- Where it works: along the top centreline of an unmanned aircraft's fuselage, between two hatches. The shell is two 2 mm ASA halves that meet edge to edge there.
- Job: back that seam so that the halves can be bonded to each other, and stiffen the back between the hatches.
- Datum: x aft from the nose, z from the ground. Inside of the shell on the centreline: z ≈ 586 at x = 474, 594 at 503, 624 at 617 and 655 at 759.
- Ends: the bonded rim of the front hatch reaches back to x = 473.5; that of the rear hatch begins at x = 760.
- It crosses one plywood frame, x = 500 to 506, which can be notched from above.
- Leads and electronics lie below; keep it shallow.
- Dry, −20 °C to hot sun. 20 a year.

Two 2 mm edges give a butt joint almost no area. A strip standing on the centreline gives each half a 3 mm ledge to bond to, so 6 mm plywood is thick enough to make a real joint and still slips through a frame notch.

The shell's back is curved in side view only along this line, so a flat strip cut to that curve fits without bending. Laser-cut birch plywood does this with no mould. The laser chars the edge, though, and adhesive holds poorly on char, so the upper edge must be sanded lightly to clean wood before it is bonded.

I make it 12 mm deep. On edge, that stiffens the back while leaving the space below to the leads. The lower edge follows the upper one, so the depth stays even. It is about 285 mm long and stops roughly 1 mm short of each hatch rim, so it can be dropped in from above without fouling either. It has no teeth or holes: the frame's notch alone holds it upright. The notch doesn't keep it on the seam, though: with 0.1 mm for glue on each side in a 6 mm frame, the rear end, some 255 mm behind, can swing over 8 mm to either side, and the ledge is only 3 mm. Hold that end on the centreline in a jig until the first half is bonded on.

The part in FreeCAD (millimetres):

```python
"""Front spine, drawn flat: x aft from the nose, y up from the ground, z through its thickness, with the fuselage's centreline at z = 3."""

import math
import FreeCAD as App
import Part
from FreeCAD import Vector

UP = Vector(0, 0, 1)
HULL = [(0, 0, 364, 364), (17, 14, 344, 391), (66, 28, 329, 424), (136, 41, 318, 463), (205, 51, 312, 494), (309, 64, 308, 535), (448, 81, 309, 580),
        (587, 93, 313, 619), (774, 100, 325, 659), (900, 100, 336, 673), (1075, 98, 355, 683), (1286, 91, 391, 686), (1430, 83, 416, 686),
        (1570, 72, 445, 684), (1712, 58, 480, 680), (1800, 48, 511, 676), (1900, 35, 562, 668), (1967, 24, 601, 661), (2025, 11, 631, 654), (2040, 0, 643, 643)]
HULL_LENGTH, HULL_FULLNESS, HULL_DRAFT, HULL_WALL = HULL[-1][0], 2.7, 1.5, 2
HATCHES = {"nose": ((104, 415), 20.5, 392), "main": ((772, 622), 2.4, 500)}  # front end of the sill, its slope, its length
LAND_BOND = 10
PLY = 6
SPINE_DEPTH = 12


def sin(degrees):
    return math.sin(math.radians(degrees))


def cos(degrees):
    return math.cos(math.radians(degrees))


def tan(degrees):
    return math.tan(math.radians(degrees))


def spread(a, b, n):
    return [a + (b - a) * k / (n - 1) for k in range(n)]


def seen(place, *point):
    """Where a point of that place lies."""
    return place.multVec(Vector(*point))


def hull_angle(x):
    """Stations counted by this angle crowd at both ends, which rounds them."""
    return math.acos(max(-1, min(1, 1 - 2 * x / HULL_LENGTH)))


HULL_KNOTS = [hull_angle(row[0]) for row in HULL]
HULL_RATES = [[(v - u) / (t - s) for u, v in zip(a[1:], b[1:])] for a, b, s, t in zip(HULL, HULL[1:], HULL_KNOTS, HULL_KNOTS[1:])]
HULL_SLOPES = [HULL_RATES[0], *([2 * p * q / (p + q) if p * q > 0 else 0 for p, q in zip(a, b)] for a, b in zip(HULL_RATES, HULL_RATES[1:])), HULL_RATES[-1]]


def hull_lines(x, wall=0):
    """Half width, belly and back at x, that far inside the skin."""
    if wall:
        near = [(hull_lines(x + wall * sin(a)), wall * cos(a)) for a in range(-88, 89, 8)]
        return min(r[0] - d for r, d in near), max(r[1] + d for r, d in near), min(r[2] - d for r, d in near)
    angle = hull_angle(x)
    k = min(sum(knot <= angle for knot in HULL_KNOTS), len(HULL) - 1) - 1
    h = HULL_KNOTS[k + 1] - HULL_KNOTS[k]
    t = (angle - HULL_KNOTS[k]) / h
    return [(1 + 2 * t) * (1 - t) ** 2 * u + t * (1 - t) ** 2 * h * p + t * t * (3 - 2 * t) * v + t * t * (t - 1) * h * q
            for u, v, p, q in zip(HULL[k][1:], HULL[k + 1][1:], HULL_SLOPES[k], HULL_SLOPES[k + 1])]


def hull_z(x, y, way, wall=0):
    """Height of the back (way 1) or the belly (-1) at y."""
    half, belly, back = hull_lines(x, wall)
    return (belly + back) / 2 + way * ((back - belly) / 2 - tan(HULL_DRAFT) * abs(y)) * max(1 - abs(y / half) ** HULL_FULLNESS, 0) ** (1 / HULL_FULLNESS)


def hatch_place(name):
    (x, z), slope, _ = HATCHES[name]
    return App.Placement(Vector(x, 0, z), App.Rotation(Vector(0, 1, 0), -slope))


INSIDE = HULL_WALL + 0.15


def spine_z(x):
    return hull_z(x, PLY / 2, 1, INSIDE)


def strip(edge, other, start, end):
    """A stringer between two curves along x."""
    xs = spread(start, end, 25)
    edge_points = [Vector(*edge(x)) for x in xs]
    other_points = [Vector(*other(x)) for x in xs]
    a, b = Part.BSplineCurve(), Part.BSplineCurve()
    a.interpolate(edge_points)
    b.interpolate(other_points)
    outline = Part.Wire([
        a.toShape(),
        Part.makeLine(edge_points[-1], other_points[-1]),
        b.toShape(),
        Part.makeLine(other_points[0], edge_points[0]),
    ])
    return Part.Face(outline).extrude(UP * PLY)


def spine(start, end):
    return strip(lambda x: (x, spine_z(x), 0), lambda x: (x, spine_z(x) - SPINE_DEPTH, 0), start, end)


def beyond_land(name, way):
    """Where a spine ends, ahead of a hatch's land (-1) or behind it."""
    end = way * (LAND_BOND + 1) + HATCHES[name][2] * (way > 0)
    return way * max(way * seen(hatch_place(name), end, 0, high).x for high in (2 * LAND_BOND, 4 * LAND_BOND))


result = spine(beyond_land("nose", 1), beyond_land("main", -1))
Part.show(result)
```
